Each wheel of a small tracked robot is a pair of equal discs held 17 mm apart, so that guide horns on the track can run between them, and 40,000 discs are needed a year. Four of the five wheels on each side turn on axes 28.5 mm above the floor, and the track takes up 5 mm under them; the fifth, the front idler, has the same discs and its axis at 60 mm. Each disc holds a flanged ball bearing, 8 mm outside and 3 mm wide with a 9.2 x 0.6 mm flange on the outer side, and is joined to its partner by three M3 hexagon spacers, 4.7 mm across flats, on a 17 mm circle; one disc may have to take the wheel's whole 60 N, indoors and in dust.

Forty thousand flat discs a year call for a compound die that pierces and blanks 1.9 mm 5052 in one stroke. Turning each from bar would cost far more. But 5052 is commonly stocked at 2 mm, not at the 1.9 mm drawn, so the disc must change to 2 mm. The bearing, 2.4 mm deep behind its flange, still fills the hole; the pair grows by 0.2 mm, and the axle's journal must grow with it.

The diameter follows from the axis height: 2 x (28.5 - 5) = 47 mm. A die can't hold a bearing fit, so the centre hole is reamed to 7.99 mm, a light press on the 8 mm ring, with a 0.3 mm chamfer to start it.

The three 3.2 mm screw holes lie on the spokes. Their 5.5 mm heads clear the bearing's flange by 1.15 mm. Between the spokes I open windows from 11 to 18 mm radius to save weight. They leave a 5.5 mm rim and spokes 10 mm wide at the narrowest, ample for 60 N.

Both sets of windows agree in any of the three positions that the screws allow. A 2.5 mm hole on one spoke takes a pin through the pair, which keeps the screw holes in line while the screws go in. Anodising slows the rim's wear on the track. The centre hole is reamed after it, since a film 0.01 mm thick grows by half its thickness on each wall, which would close the hole by 0.01 mm and double the press.

The part in CadQuery (millimetres):

```python
"""Wheel disc."""

import math
import cadquery as cq

SHEET = 1.9  # thickness of the sheet
M3_CLOSE = 3.2
CHAMFER = 0.3
WHEEL_D = 47
WHEEL_PCD = 17
WHEEL_WINDOW = (11, 18, 66)  # inner radius, outer radius, degrees
WINDOW_R = 1
MARK_D, MARK_R = 2.5, 16.5  # the hole that lines up a pair of discs
BEARING_SEAT = 7.99  # reamed, a light press fit


def polar(r, degrees):
    return r * math.cos(math.radians(degrees)), r * math.sin(math.radians(degrees))


def window_cutter(inner, outer, angle):
    """One curved window, about the x axis."""
    return (
        cq.Workplane("XY")
        .moveTo(*polar(inner, -angle / 2))
        .lineTo(*polar(outer, -angle / 2))
        .threePointArc((outer, 0), polar(outer, angle / 2))
        .lineTo(*polar(inner, angle / 2))
        .threePointArc((inner, 0), polar(inner, -angle / 2))
        .close()
        .extrude(SHEET)
        .edges("|Z")
        .fillet(WINDOW_R)
    )


disc = (
    cq.Workplane("XY")
    .circle(WHEEL_D / 2)
    .circle(BEARING_SEAT / 2)  # seat of an MF84ZZ bearing, which goes in from the top
    .extrude(SHEET)
    .faces(">Z")
    .edges(cq.selectors.RadiusNthSelector(0))
    .chamfer(CHAMFER)
)

# Three windows, three screw holes on the spokes, and the locating hole.
window = window_cutter(*WHEEL_WINDOW)
for angle in (60, 180, 300):
    disc = disc.cut(window.rotate((0, 0, 0), (0, 0, 1), angle))
disc = (
    disc.faces(">Z")
    .workplane(origin=(0, 0, 0))
    .polarArray(WHEEL_PCD / 2, 0, 360, 3)
    .hole(M3_CLOSE)
    .faces(">Z")
    .workplane(origin=(0, 0, 0))
    .pushPoints([(MARK_R, 0)])
    .hole(MARK_D)
)

result = disc
```
